This block ends a track for glass-filled plastic housings, 8 long, 10 wide and 4.8 mm high. Twelve a year.

Datum: the track's end face, its centre line and the deck; x runs with the travel, y towards the gate. The housings' floor is at z 89, and a 3 mm cover lies at z 94, held by an M4 screw at x 25, y 29. Metal tails reach up to 8.6 mm from the centre line, 92 mm up.

A 3 mm transfer plate (y -1 to 2) runs in as far as x 34. Its lower edge is at z 68; it rises 10 mm, its fingers to z 93.5. At x 50 a gate finger, 7 mm wide, comes from +y at z 89.5 to 93.5 and crosses the centre by 4 mm. A chute starts at x 62.

The deck has 5 mm pins, 8 mm proud, at (52, -2) and (10, 26), and M6 screws from below at (15, 12) and (47, 12), entering 10 mm.

Glass-filled housings slide here, so I mill the block from C45 rather than aluminium, and leave the sliding faces unpainted. It measures 62 x 50 x 94 mm.

The groove is 10.2 mm wide, 0.1 mm free on each side, and 5 mm deep under the cover. At the entry each flank opens by 0.3 mm over 2 mm, so that a housing cannot catch on the joint with the track. Above z 91.5 the way widens to 18 mm for the tails.

A slot 6 mm wide, open from z 67 upwards, passes the transfer plate with 1 mm below it. The gate finger gets a cross slot 8 mm wide, 0.5 mm free a side.

Underneath, one round hole of 5.02 mm fits the first pin. A slot pointing at it takes the second, so the block is lined up without the pin spacing having to match exactly. The M6 and M4 threads are blind.

The part in CadQuery (millimetres):

```python
"""Exit block.

The solid's origin is the middle of its underside, and its x runs against the travel:
the brief's x is 31 - x, and the brief's y is y + 9.
The spans and seats below have the same x direction, but count x from the machine's middle (the track's end face
is at x -990), y from the track's centre line and z from the deck.
"""

import math
import cadquery as cq


def pair(spacing, middle=0):
    return (middle - spacing / 2, middle + spacing / 2)


PITCH = {3: 0.5, 4: 0.7, 5: 0.8, 6: 1, 8: 1.25}
DOWEL_D, DOWEL_L = 5, 16
LEAD_IN = 0.5
DOWEL_PLAY = 0.02
DOWEL_SLOT = 6.5

DECK_T = 20  # ground on both faces and shimmed level on the frame; the seats of rails, risers and bases stay bare
WORK = (8, 10, 4.8)
TRACK_FRONT, TRACK_REAR, GROOVE, FINGER_SLOT, FLOOR_Z, ROOF_Z = -16, 34, 5.1, 3, 89, 94
TAIL_WAY, TAIL_Z = 9, 91.5  # room beside the groove for the tails of contacts and locks
GROOVE_LEAD = (2, 0.3)  # length and depth of the lead-in where housings enter a wall
COVER_T = 3
WALL_SCREW_Y = {-1: -11, 1: 29}
EXIT_BLOCK = (-1052, -990, TRACK_FRONT, TRACK_REAR, 0, ROOF_Z)
x0, x1, y0, y1, z0, z1 = EXIT_BLOCK
EXIT_DOWELS = [(x0 + 10, -2), (x1 - 10, 26)]
COVER_END_SCREWS = [(-1015, WALL_SCREW_Y[1])]
EXIT_SCREWS = [(-1037, 12), (-1005, 12)]
RAKE_TAIL = 68
GATE_X = -1040  # finished connectors push each other down the chute; the gate holds their row while the beam rests


def block(x0, x1, y0, y1, z0, z1):
    return cq.Workplane("XY", origin=(x0, y0, z0)).box(x1 - x0, y1 - y0, z1 - z0, centered=False)


def tap_sizes(d, engaged):
    """The core drill and the depths of thread and hole: tapped two pitches past the screw's tip, and drilled three more."""
    depth = math.ceil(engaged + 2 * PITCH[d] - 1e-6)
    return round(d - PITCH[d] + 0.01, 1), depth, depth + math.ceil(3 * PITCH[d])


def thread(d, engaged, z, way, points):
    """Blind threads from height z, upwards (way 1) or downwards (way -1)."""
    core, depth, drilled = tap_sizes(d, engaged)
    mouths = cq.Workplane("XY", origin=(0, 0, z)).pushPoints(points)
    return mouths.circle(d / 2).extrude(way * depth).union(
        cq.Workplane("XY", origin=(0, 0, z)).pushPoints(points).circle(core / 2).extrude(way * drilled)
    )


# The groove for the housings, and the way in to it from behind.
body = (
    block(*EXIT_BLOCK)
    .cut(block(x0, x1, -GROOVE, GROOVE, FLOOR_Z, z1))
    .cut(block(*pair(WORK[0], GATE_X), 0, y1, FLOOR_Z, ROOF_Z))
    .cut(block(x0, x1, -FINGER_SLOT, FINGER_SLOT, RAKE_TAIL - 1, z1))
    .cut(block(x0, x1, -TAIL_WAY, TAIL_WAY, TAIL_Z, z1))
)

length, depth = GROOVE_LEAD
for side in (-1, 1):
    body = body.cut(
        cq.Workplane("XY", origin=(x1, 0, FLOOR_Z))
        .polyline([(-length, side * GROOVE), (0, side * GROOVE), (0, side * (GROOVE + depth))])
        .close()
        .extrude(ROOF_Z - FLOOR_Z)
    )

body = body.cut(thread(6, 30 - DECK_T, 0, 1, EXIT_SCREWS))
body = body.cut(thread(4, 10 - COVER_T, ROOF_Z, -1, COVER_END_SCREWS))

# A foot slips over its pins: a blind hole takes the first, and a slot that points at it takes the other.
first, other = EXIT_DOWELS
grip = DOWEL_L / 2
hole_d = DOWEL_D + DOWEL_PLAY
seat = (
    cq.Workplane("XZ", origin=(first[0], first[1], 0))
    .polyline([
        (0, 0),
        (hole_d / 2 + LEAD_IN, 0),
        (hole_d / 2, LEAD_IN),
        (hole_d / 2, grip + 1.5),
        (0, grip + 1.5),
    ])
    .close()
    .revolve(360, (0, 0), (0, 1))
)
slot = (
    cq.Workplane("XY")
    .center(*other)
    .slot2D(DOWEL_SLOT, hole_d, math.degrees(math.atan2(other[1] - first[1], other[0] - first[0])))
    .extrude(grip + LEAD_IN)
)
body = body.cut(seat).cut(slot)

result = body.translate((-(x0 + x1) / 2, -(y0 + y1) / 2, -z0))
```
